Warm air leaves a drone's body through an opening in each flank. Please design the screen that covers it. It must keep out grit and anything thicker than 1 mm, and it should look dark.

The seat is flat and 0.7 mm deep. Its floor has these corners, in mm along and up the flank from one datum: (20.8, 45.2), (37.5, 44.8), (40.6, 42.4), (40.8, 40.3) and (22.6, 40.8), each rounded to 0.6. A ledge 0.8 mm wide runs all round, to which the screen will be glued; inside it the seat is open. The right flank is the mirror image of the left.

Nothing loads the screen but a stray fingertip. Outdoor use, dry. We need two per aircraft, 100,000 a year.

A flat screen with about two dozen small holes suits a progressive die: pierced and blanked from 0.3 mm aluminium strip, then painted black. At 100,000 a year the tool is soon paid for. Moulded plastic would need thicker webs and lose open area.

The holes are 0.8 mm, under the 1 mm limit and more than twice the sheet's thickness, so the punches are sturdy. They stand in staggered rows at 1.3 mm pitch, which leaves 0.5 mm webs and opens about 34% of the holed field.

The outline is 0.1 mm smaller all round than the seat's floor. A screen of the floor's own size would have no play for the paint and the tolerances of screen and seat, and could jam before it lies flat. Hole centres keep at least 0.8 mm from the edge, so a solid rim of at least 0.4 mm remains to sit on the ledge. At 0.3 mm thick in a 0.7 mm seat, the screen lies 0.4 mm below the skin and doesn't catch on a pouch.

Because it is flat and pierced straight through, the same piece turned over fits the other flank.

The part in FreeCAD (millimetres):

```python
"""Side mesh."""

import math
import FreeCAD as App
import Part
from FreeCAD import Vector

VENT = [(20.8, 45.2), (37.5, 44.8), (40.6, 42.4), (40.8, 40.3), (22.6, 40.8)]  # x along the flank, y up it
VENT_R = 0.6
MESH_T = 0.3
MESH_LAP = 0.8
MESH_PLAY = 0.1  # all round in the seat, for paint and tolerances
MESH_HOLE, MESH_PITCH = 0.8, 1.3  # coarse enough to punch


def corners(points):
    """Each corner with the directions to its neighbours, its bisector and half its angle."""
    pts = [Vector(*p) for p in points]
    found = []
    for i, b in enumerate(pts):
        u = (pts[i - 1] - b).normalize()
        v = (pts[(i + 1) % len(pts)] - b).normalize()
        found.append((b, u, v, (u + v).normalize(), u.getAngle(v) / 2))
    return found


def inset(points, by):
    """Corners of a convex outline whose sides have moved inward."""
    return [b + mid * (by / math.sin(half)) for b, u, v, mid, half in corners(points)]


def outline(points, radius=0):
    """Face inside a convex outline, with its corners rounded."""
    if not radius:
        pts = [Vector(*p) for p in points]
        return Part.Face(Part.makePolygon(pts + pts[:1]))
    arcs = []
    for b, u, v, mid, half in corners(points):
        reach = radius / math.tan(half)
        arcs.append((b + u * reach, b + mid * (radius / math.sin(half) - radius), b + v * reach))
    edges = []
    for i, (start, middle, end) in enumerate(arcs):
        edges.append(Part.Arc(start, middle, end).toShape())
        edges.append(Part.LineSegment(end, arcs[(i + 1) % len(arcs)][0]).toShape())
    return Part.Face(Part.Wire(edges))


def mesh_holes(points, radius):
    """Staggered holes all over a mesh, inside its rim."""
    field = outline(inset(points, MESH_LAP / 2 + MESH_HOLE / 2 + 0.1))
    box = outline(points, radius).BoundBox
    rise = MESH_PITCH * math.sqrt(3) / 2
    grid = [
        Vector(box.XMin + MESH_PITCH * (i + j % 2 / 2), box.YMin + 0.95 + rise * j, 0)
        for i in range(int(box.XLength / MESH_PITCH) + 1)
        for j in range(int(box.YLength / rise) + 1)
    ]
    return [p for p in grid if field.isInside(p, 1e-6, True)]


mesh = outline(inset(VENT, MESH_PLAY), VENT_R - MESH_PLAY).extrude(Vector(0, 0, MESH_T))
holes = [Part.makeCylinder(MESH_HOLE / 2, MESH_T, p) for p in mesh_holes(VENT, VENT_R)]

result = mesh.cut(holes)
Part.show(result)
```
